Yearly quantity: 5,000. This is the large wheel of a compound gear in a servo's train. It is driven by a 9-tooth pinion, module 0.3, profile shift +0.7, at 5.7 mm centres, and must turn 29/9 times slower.

It passes its torque, 0.05 N m when the servo stalls, to its own hardened steel pinion. That pinion offers a seat at its lower end: seven tooth stubs, 2.23 mm across, with a 0.15 mm lead-in. The two must never slip.

Heights from the gear deck: the wheel below ends at 2.0 mm and the one above begins at 3.9. The pinion's lower end lies at 2.4. The housing is 10 mm wide, centred on the axis. Running is in grease.

Ratio and centres give 29 teeth, and a shift of −0.7 cancels the pinion's so that the centres stay standard. The wheel is then 8.88 mm across, inside the 10 mm housing.

From 2.4 mm up, a 1.2 mm face leaves gaps of 0.4 mm below and 0.3 mm above, enough for end play.

The joint settles the material. A 2.2 mm bore is pressed over the stubs, which bite 0.015 mm into it like a knurl. At stall, 0.05 N m at 1.1 mm radius is 45 N. Shared by seven stubs over the 0.95 mm that fully engages, that is about 450 MPa. Brass would give way, so I use tempered 42CrMo4. It stays softer than the hardened pinion, so the stubs can still cut in.

The blank is turned and reamed from bar, then hobbed. A 0.1 mm countersink on one face starts the press fit.

CAD program (CadQuery, mm):

```python
"""Third wheel. z = 0 is its underside, 2.4 mm above the gear deck."""

from math import acos, cos, degrees, pi, radians, sin, tan
import cadquery as cq

MODULE = 0.3
PRESSURE, TOPPING, BACKLASH = 20, 0.35, 0.02
SECOND_PINION = (9, 0.7)
THIRD_WHEEL = (29, -SECOND_PINION[1])
THIRD_FACE = 1.2
THIRD_BORE = 2.2
LEAD_IN = 0.1


def polar(r, angle):
    return r * cos(radians(angle)), r * sin(radians(angle))


def tip_d(gear):
    """Outside diameter; the pinions are topped to keep a land."""
    teeth, shift = gear
    return MODULE * (teeth + 2 + 2 * shift - (TOPPING if shift > 0 else 0))


def half_tooth(gear, r):
    """Half the angle that an involute tooth takes up at radius r."""
    teeth, shift = gear
    a = radians(PRESSURE)
    b = acos(min(MODULE * teeth / 2 * cos(a) / r, 1))
    return degrees((pi / 2 + 2 * shift * tan(a) - BACKLASH / MODULE) / teeth + tan(a) - a - tan(b) + b)


def teeth_outline(gear):
    """Involute teeth, the first on +x."""
    teeth, shift = gear
    top, root = tip_d(gear) / 2, MODULE * (teeth / 2 - 1.25 + shift)
    start = max(root, MODULE * teeth / 2 * cos(radians(PRESSURE)))
    middle = (start + top) / 2
    foot, waist, crest = [half_tooth(gear, r) for r in (start, middle, top)]
    pitch = 360 / teeth
    outline = cq.Workplane("XY").moveTo(*polar(root, -foot))
    for k in range(teeth):
        mid = k * pitch
        if k > 0:
            outline = outline.lineTo(*polar(root, mid - foot))
        if start > root:
            outline = outline.lineTo(*polar(start, mid - foot))
        outline = (
            outline
            .threePointArc(polar(middle, mid - waist), polar(top, mid - crest))
            .threePointArc(polar(top, mid), polar(top, mid + crest))
            .threePointArc(polar(middle, mid + waist), polar(start, mid + foot))
        )
        if start > root:
            outline = outline.lineTo(*polar(root, mid + foot))
    return outline.close()


gear = THIRD_WHEEL
face = THIRD_FACE
bore = THIRD_BORE

result = (
    teeth_outline(gear)
    .extrude(face)
    .faces(">Z")
    .workplane(origin=(0, 0, face))
    .cskHole(bore, bore + 2 * LEAD_IN, 90)
)
```
